This cap closes a strain wave gear in a robot's wrist, clamps the gear's fixed ring, and supports the input shaft.

- Datum: the fixed ring's outer face, on the shaft axis; positive outward.
- The ring is 85 mm across, with twelve 4.5 mm holes on a 75 mm circle. Its reaction reaches 137 N m.
- The housing's 85 mm bore continues to +12.
- Moving gear parts, up to 63.5 mm across, end level with the datum.
- The shaft is 15 mm in diameter up to +6, for a 15 × 21 × 3 mm lip seal, then fits a 12 × 24 × 6 mm ball bearing.
- A pulley seats on the bearing at +12. Its belt runs from +15.5 outward, across the housing's face.
- Grease must stay inside, away from the belt. 100 a year.

Everything here is concentric, so the cap is turned from 6061 aluminium and then drilled. An 84.96 mm rim locates it in the housing's bore, which puts the bearing on the gear's axis.

The rim is 8 mm thick and the 50 mm hub 12 mm. The step lets the M4 cap heads end level with the housing, clear of the belt. Twelve screws share 137 N m / 37.5 mm = 3.7 kN, or 0.3 kN each. At about 4 kN of clamping and a friction of 0.12, each holds 0.5 kN.

Inside, a 66 mm recess, 1.5 mm deep, keeps the cap off the moving gear parts. Next come the 21 mm seal seat and the bearing seat, 6 mm deep, so that the bearing ends flush under the pulley. That seat is bored 0.03 mm over size for bonding, because aluminium would loosen a light press fit when warm.

The lip seal holds the grease at the shaft. The fixed ring is set in anaerobic sealant on both faces, so that no grease creeps into the screw holes and out under the heads.

The part in FreeCAD (millimetres):

```python
"""J5 cap. The shaft's axis is Y, and +Y points outward; the fixed ring's outer face, the brief's datum, lies at y = 58."""

import math
import FreeCAD as App
import Part
from FreeCAD import Vector

FIT = 0.04
BOND = 0.03
LEAD = 0.5
J5_CUP_D, J5_CUP_WIDTH, J5_CUP_DEPTH = 85, 10, 22
WRIST_LEFT = 70
J5_CUP_Y = 26
J5_CAP_Y = 66
J5_SEAL_D = 21
CLEARANCE = {4: 4.5}


def polar(r, angle):
    return r * math.cos(math.radians(angle)), r * math.sin(math.radians(angle))


def ring(pcd, count, start=0):
    return [polar(pcd / 2, start + 360 * k / count) for k in range(count)]


def turned(profile):
    """A closed profile of (diameter, station), revolved about the Y axis."""
    points = [Vector(d / 2, t, 0) for d, t in profile]
    face = Part.Face(Part.makePolygon(points + points[:1]))
    return face.revolve(Vector(0, 0, 0), Vector(0, 1, 0), 360)


BEARING_SEAT_D = 24 + BOND  # seat in aluminium, which would let go of a light press fit when warm
J5_SPLINE_Y = J5_CUP_Y + J5_CUP_DEPTH
J5_CAP_START = J5_SPLINE_Y + J5_CUP_WIDTH
J5_CAP_D = J5_CUP_D - FIT
J5_CAP = [
    # outside
    (J5_CAP_D - 2 * LEAD, J5_CAP_START),
    (J5_CAP_D, J5_CAP_START + LEAD),
    (J5_CAP_D, J5_CAP_Y - LEAD),
    (J5_CAP_D - 2 * LEAD, J5_CAP_Y),
    (50, J5_CAP_Y),
    (50, WRIST_LEFT - LEAD),
    (50 - 2 * LEAD, WRIST_LEFT),
    # inside
    (BEARING_SEAT_D + 2 * LEAD, WRIST_LEFT),
    (BEARING_SEAT_D, WRIST_LEFT - LEAD),
    (BEARING_SEAT_D, WRIST_LEFT - 6),
    (J5_SEAL_D + 2 * LEAD, WRIST_LEFT - 6),
    (J5_SEAL_D, WRIST_LEFT - 6 - LEAD),
    (J5_SEAL_D, J5_CAP_START + 2.5),
    (18, J5_CAP_START + 2.5),
    (18, J5_CAP_START + 1.5),
    (66, J5_CAP_START + 1.5),
    (66, J5_CAP_START + LEAD),
    (66 + 2 * LEAD, J5_CAP_START),
]
J5_CAP_HOLES = [
    Part.makeCylinder(CLEARANCE[4] / 2, J5_CAP_Y - J5_CAP_START + 2, Vector(x, J5_CAP_START - 1, z), Vector(0, 1, 0))
    for x, z in ring(75, 12)
]

result = turned(J5_CAP).cut(J5_CAP_HOLES)
Part.show(result)
```
